Above each front castor of our mower, the swivel bearing's housing is open at the top. Close it.

The housing is a plastic tower, 29 mm across, with a flat upper end. Taking that end as zero, the bore is 22.4 mm at the mouth and narrows very slightly downward. A screw head turns with the castor on the bore's axis, and its top is 4.7 mm below the mouth; don't touch it. The bearing lies deeper.

Rain, hose water and cut grass land here. There is no load beyond a thumb pushing the cap in. A mechanic must be able to prise it out to reach the screw, and put it back, without tools of its own. Quantity: 8,000 a year.

A soft plug holds itself and seals at once, so the cap needs no thread or clip. I mould it in thermoplastic elastomer.

Its skirt is 23 mm across, 0.6 mm more than the bore, and is squeezed in all round. The skirt is about 1.6 mm thick, soft enough for a thumb. The last 0.8 mm narrows to 21.8 mm, which finds the bore by itself.

The skirt goes only 4 mm deep and is hollow, so it ends 0.7 mm above the turning screw head and leaves the middle free.

A brim 27 mm across and 2 mm high lies on the tower's end. It stops the cap at the right depth and covers the joint. A blade under its edge lifts it out. The upper edge is rounded by 1 mm.

The model, in CadQuery:

```python
"""Dust cap."""

import cadquery as cq

# Half of the section, (radius, z), ready to revolve about z.
points = ((0, 2), (13.5, 2), (13.6, 0), (11.5, 0), (11.45, -3.2), (10.9, -4), (9.9, -4), (9.8, 0.4), (0, 0.4))

result = (
    cq.Workplane("XZ")
    .polyline(points)
    .close()
    .revolve(360, (0, 0, 0), (0, 1, 0))
    .faces(">Z")
    .edges()
    .fillet(1)
)
```
